- Aims a distance sensor at the floor ahead of a cleaning robot, to find stairs. One sits on each side, as mirror images.
- It stands on the front face of an upright 3 mm sheet, which has two M3 threads, one 14 mm above the other.
- The sensor is 32 x 20 x 11 mm and weighs 10 g. Its side face is the seat, with two 3.4 mm holes 25.4 mm apart. Seat: square to the sheet, 18 mm inboard of the M3 threads. Sensor centre: 22 mm ahead of the sheet, level with the middle of the two threads.
- It looks forward and 45° down from 236 mm above the floor, with its line of holes square to its view. An error of 1° moves the spot on the floor by 8 mm.
- Dry, inside the covers, with vibration from driving.
- 2,000 a year.

With a 10 g sensor, strength hardly matters; holding the angle does. A plain angle in 3 mm aluminium sheet, laser cut with one bend, is stiff enough and leaves enough metal for M3 threads.

The foot is 26 mm wide and 30 mm high, with two 3.4 mm holes. The leg stands 38 mm out, which leaves 7 mm beyond the furthest sensor hole.

Mirror-image sides would normally mean two parts. The sensor's two holes lie on a 45° diagonal, so I tap four holes, on the corners of an 18 mm square centred 22 mm from the sheet. One diagonal serves the left side and the other the right. The foot is symmetrical too, so the same bracket simply turns over. The holes fix the 45°, and nobody has to set it.

The part in FreeCAD (millimetres):

```python
"""Cliff bracket. An angle on an upright sheet. Its four tapped holes take a sensor on either diagonal, so that it serves on both sides.

Drawn lying on its foot: the sheet's front face is z = 0, and z points forward. The sensor's seat is x = 0, and x points outboard. y points up on the left side, and down on the right."""

from math import cos, radians, sin

import FreeCAD as App
import Part
from FreeCAD import Vector

SIDES = (1, -1)  # left, right
LEFT = Vector(1, 0, 0)
UP = Vector(0, 0, 1)
CLEAR = {3: 3.4, 4: 4.5, 5: 5.5, 6: 6.6, 8: 9}  # ISO 273 clearance holes
SHEET_T = 3
CLIFF_Y = -262
CLIFF_TILT = 45
CLIFF_PITCH = 25.4
CLIFF_BRACKET, CLIFF_FOOT_HOLES = (26, 30, 38), [(18, s * 7) for s in SIDES]  # foot, height, reach
CARRIER_Y = -240


def corners(size, at=(0, 0)):
    """The four points of a rectangular hole pattern."""
    return [(at[0] + a * size[0] / 2, at[1] + b * size[1] / 2) for a in SIDES for b in SIDES]


def polar(radius, angle):
    return radius * cos(radians(angle)), radius * sin(radians(angle))


def holes(points, d, way=UP, depth=20):
    """Holes that reach half their depth to each side of the points."""
    return [Part.makeCylinder(d / 2, depth, Vector(*p) - way * (depth / 2), way) for p in points]


def bend(start, end, centre, radius):
    """A quarter arc on the side of its centre that faces the corner x = 0, z = 0."""
    x, z = polar(radius, 45)
    return Part.Arc(start, centre - Vector(x, 0, z), end).toShape()


def line(a, b):
    return Part.LineSegment(a, b).toShape()


t, (foot, h, reach) = SHEET_T, CLIFF_BRACKET

# The angle's section, with an inside radius of t
y = -h / 2
centre = Vector(2 * t, y, 2 * t)
section = Part.Wire([
    line(Vector(2 * t, y, 0), Vector(foot, y, 0)),
    line(Vector(foot, y, 0), Vector(foot, y, t)),
    line(Vector(foot, y, t), Vector(2 * t, y, t)),
    bend(Vector(2 * t, y, t), Vector(t, y, 2 * t), centre, t),
    line(Vector(t, y, 2 * t), Vector(t, y, reach)),
    line(Vector(t, y, reach), Vector(0, y, reach)),
    line(Vector(0, y, reach), Vector(0, y, 2 * t)),
    bend(Vector(0, y, 2 * t), Vector(2 * t, y, 0), centre, 2 * t),
])
part = Part.Face(section).extrude(Vector(0, h, 0))

# The foot's two free corners
ends = [e for e in part.Edges if e.CenterOfMass.x > foot - 0.01 and abs(e.Length - t) < 0.01]
part = part.makeFillet(3, ends)

seat = corners(polar(CLIFF_PITCH, CLIFF_TILT), (0, CARRIER_Y - CLIFF_Y))
part = part.cut(holes(CLIFF_FOOT_HOLES, CLEAR[3]) + holes([(0, *at) for at in seat], 3, LEFT))

result = part
Part.show(result)
```
